This plate joins everything in an air-operated milling fixture. Datum: its centre, X lengthwise, top face up. 60 a year.

- Below: two cylinders at (±35.6, 0), each on four M6 x 30 screws, 34 mm square, through 12 mm spacers 15 long. Their 16 mm rods rise into the plate.
- Four bushes, shank 12 x 9, each above a 12 x 3 wiper, at (±67.6, ±32); 8 mm posts pass through.
- Two nests on top: M5 x 16 screws from below at (±74.6, ±12), 4 mm dowels at (±74.6, ±20). Chips drop at (±64, −5).
- Two legs below: M6 at (±6.5, ±32.5), 5 mm dowels at (±15.5, ±32.5).
- Chip cover on top: M4 at (±35.6, ±18).
- A 6 mm pin at (0, 14).
- Each cylinder pushes up 543 N at worst; nests push back at X ±63.5, sometimes one alone.
- Wet with emulsion; fixture length at most 180 mm.

The plate has to keep bushes, nests and legs in register while cylinders and nests bend it. It is milled from 6061-T6 and anodised, 164 x 80 x 15 mm. The bush seats, nest dowel holes and threads are all cut from the top, so one set-up ties them together.

With both nests loaded, the moment is 543 × 27.9 = 15 N m, or about 9 MPa across a 28 mm rod opening. One nest alone more than doubles the moment, which is still little, so the fittings set the 15 mm. A bush seat 12.3 deep holds wiper and shank and leaves a 2.7 mm lip with an 8.8 mm opening. M6 heads sink 7 mm, and the spacers sit in 2 mm recesses, which leaves 6 mm between.

The 10 mm counterbores for the M5 heads set the length. They reach X ±79.6, so a 160 mm plate would leave a wall of only 0.4 mm at each end, and the chamfers on both sides would bring that to a knife edge. At 164 mm the wall is 2.4 mm, and the plate keeps within the 180 mm.

Two 40 x 8 mm slots let chips fall through under the nests. One corner is cut 5 mm to mark the way round.

The model, in build123d:

```python
"""Base plate."""

import math
from build123d import *

EDGE = 0.5  # chamfer on open edges and on the mouths of holes
LEAD = 0.3  # lead-in of small fits
DRILL_POINT = 140
PITCH = {4: 0.7, 5: 0.8, 6: 1, 8: 1.25}
TAP_DRILL = {4: 3.3, 5: 4.2, 6: 5, 8: 6.8}
CLEARANCE = {4: 4.5, 5: 5.5, 6: 6.6}
COUNTERBORE = {4: (8, 4.5), 5: (10, 5.5), 6: (11, 7)}  # across, deep
PRESS = 0.02
PLATE_L, PLATE_W, PLATE_R = 164, 80, 5  # long enough for a 2.4 wall outside the end screws' counterbores
POST_X, POST_Y = 67.6, 32
CYLINDER_X = 35.6
BASE_T = 15
CUT_CORNER = 5  # marks the way round
SLOT_X, SLOT_L, SLOT_W = 64.15, 40, 8
POST_OPENING = 8.8
END_X, END_Y, END_M = 74.6, 12, 5
ROD_OPENING = 28
FOUL_D = 6
FOUL_IN = 10
FOUL_Y = 14
LEG_W, LEG_Y = 40, 45
LEG_SCREW_X = 6.5
LEG_DOWEL_D, LEG_DOWEL_L, LEG_DOWEL_X, LEG_DOWEL_IN = 5, 16, 15.5, 7
LEG_FIX_Y = (PLATE_W / 2 + LEG_Y - LEG_W / 2) / 2  # middle of the overlap with the base plate
BOLT_PITCH = 34
BOLT_M = 6
SPACER_D = 12
SPACER_IN = 2
SPACER_PLAY = 0.2
BUSH_D = 12
BUSH_SEAT = 12.3
COVER_M = 4
COVER_SCREW_Y = 18
COVER_THREAD = 9.5
NEST_DOWEL_D = 4
NEST_DOWEL_Y = 20
NEST_DOWEL_IN = 6


def four(x, y):
    """The corners of a centred rectangle."""
    return [(sx * x, sy * y) for sx in (1, -1) for sy in (1, -1)]


SIDES = (1, -1)
CYLINDERS = [(side * CYLINDER_X, 0) for side in SIDES]
SLOTS = [(side * SLOT_X, 0) for side in SIDES]
POSTS = four(POST_X, POST_Y)
END_HOLES = four(END_X, END_Y)
NEST_DOWELS = four(END_X, NEST_DOWEL_Y)
LEG_SCREWS = four(LEG_SCREW_X, LEG_FIX_Y)
LEG_DOWELS = four(LEG_DOWEL_X, LEG_FIX_Y)
COVER_SCREWS = four(CYLINDER_X, COVER_SCREW_Y)
LOBES = four(BOLT_PITCH / 2, BOLT_PITCH / 2)
BOLTS = [(cx + x, y) for cx, _ in CYLINDERS for x, y in LOBES]
FOULING_PIN = (0, FOUL_Y)
DOWN = (Align.CENTER, Align.CENTER, Align.MAX)


def from_top(z, points):
    """Places for holes that go down from the face at z."""
    return Locations(*[(x, y, z) for x, y in points])


def from_below(z, points):
    """Places for holes that go up from the face at z."""
    return Locations(*[Location((x, y, z), (180, 0, 0)) for x, y in points])


def mouth(d, size=EDGE):
    """Chamfers the mouth of a hole."""
    Cone(d / 2, d / 2 + size, size, align=DOWN, mode=Mode.SUBTRACT)


def bore(d, depth, lead=0):
    """A through or flat-bottomed hole."""
    Cylinder(d / 2, depth, align=DOWN, mode=Mode.SUBTRACT)
    if lead:
        mouth(d, lead)


def point_height(d):
    return d / 2 / math.tan(math.radians(DRILL_POINT / 2))


def blind(d, depth):
    """A drilled hole that ends in the drill's point."""
    bore(d, depth)
    with Locations((0, 0, -depth)):
        Cone(0, d / 2, point_height(d), align=DOWN, mode=Mode.SUBTRACT)


def core_depth(m, depth):
    return depth + 3 * PITCH[m]


def tapped(m, depth):
    bore(m, depth, LEAD)
    blind(TAP_DRILL[m], core_depth(m, depth))


def pilot(d):
    """The drill that goes before a reamer."""
    return round(d - 0.2, 1)


def reamed(d, depth, lead=LEAD):
    bore(d, depth, lead)
    blind(pilot(d), depth + 1)


def counterbored(m, through):
    bore(CLEARANCE[m], through)
    bore(*COUNTERBORE[m])


def end_face(builder, which):
    """The lowest (0) or highest (-1) face of what is being built."""
    return builder.faces().filter_by(Plane.XY).sort_by(Axis.Z)[which]


def base_outline():
    with BuildSketch() as outline:
        Rectangle(PLATE_L, PLATE_W)
        chamfer(outline.vertices().group_by(Axis.X)[-1].sort_by(Axis.Y)[0], CUT_CORNER)
        fillet(outline.vertices(), PLATE_R)
    return outline.sketch


with BuildPart() as plate:
    extrude(base_outline(), amount=BASE_T)
    with BuildSketch():
        with Locations(*SLOTS):
            SlotOverall(SLOT_L, SLOT_W, rotation=90)
    extrude(amount=BASE_T, mode=Mode.SUBTRACT)
    chamfer(end_face(plate, 0).edges() + end_face(plate, -1).edges(), EDGE)
    with from_top(BASE_T, POSTS):
        bore(POST_OPENING, BASE_T)
        bore(BUSH_D, BUSH_SEAT, EDGE)  # H7
    with from_below(0, POSTS):
        mouth(POST_OPENING)
    with from_below(0, END_HOLES):
        counterbored(END_M, BASE_T)
        mouth(COUNTERBORE[END_M][0])
    with from_top(BASE_T, CYLINDERS):
        bore(ROD_OPENING, BASE_T, EDGE)
    with from_top(BASE_T, BOLTS + LEG_SCREWS):
        counterbored(BOLT_M, BASE_T)
    with from_below(0, BOLTS):
        bore(SPACER_D + SPACER_PLAY, SPACER_IN)
    with from_below(0, LEG_DOWELS):
        reamed(LEG_DOWEL_D - PRESS, LEG_DOWEL_L - LEG_DOWEL_IN)
    with from_top(BASE_T, NEST_DOWELS):
        reamed(NEST_DOWEL_D - PRESS, NEST_DOWEL_IN)
    with from_top(BASE_T, [FOULING_PIN]):
        reamed(FOUL_D - PRESS, FOUL_IN)
    with from_top(BASE_T, COVER_SCREWS):
        tapped(COVER_M, COVER_THREAD)

result = plate.part
```
